A robot joint's drive board has bare 48 V screw terminals that point at the joint's metal end cap. This part keeps the two apart if a lug works loose or the cap is pressed in.

- It lies against the inner face of the cap's flat metal disc.
- Round it stands the cap's ring, 154 mm in bore.
- The nearest live screw heads are about 5 mm from the metal disc, and insulated lug sleeves about 4 mm. Some air must remain.
- The air inside may reach 70 °C.
- It must stay in place when the cap is taken off.
- 400 a year.

At 48 V almost any unbroken film insulates, so what counts is that a screw head or a loose lug doesn't rub through. I take PET film 0.5 mm thick. It is tough, bears 70 °C, and leaves more than 3 mm of air over the lug sleeves.

The shape is a plain disc, 152 mm across. That covers the metal above all the terminals and leaves 1 mm all round to the ring, so it drops in without buckling. It has no holes, because every hole would be a path to the metal.

It is glued flat to the cap's disc and comes away with the cap, so nobody can forget to put it back. Laser cutting from sheet film suits 400 a year; a plain disc doesn't need a die of its own.

CAD program (CadQuery, mm):

```python
"""Large cap liner."""

import cadquery as cq

SOCKET_BORE = 174
CAP_BOSS = 10  # the cap's screws end blind in the boss
CAP_LINER_T, CAP_LINER_PLAY = 0.5, 1  # between the cap's disc and the power terminals

liner = cq.Workplane("XY").circle(SOCKET_BORE / 2 - CAP_BOSS - CAP_LINER_PLAY).extrude(CAP_LINER_T)

result = liner
```
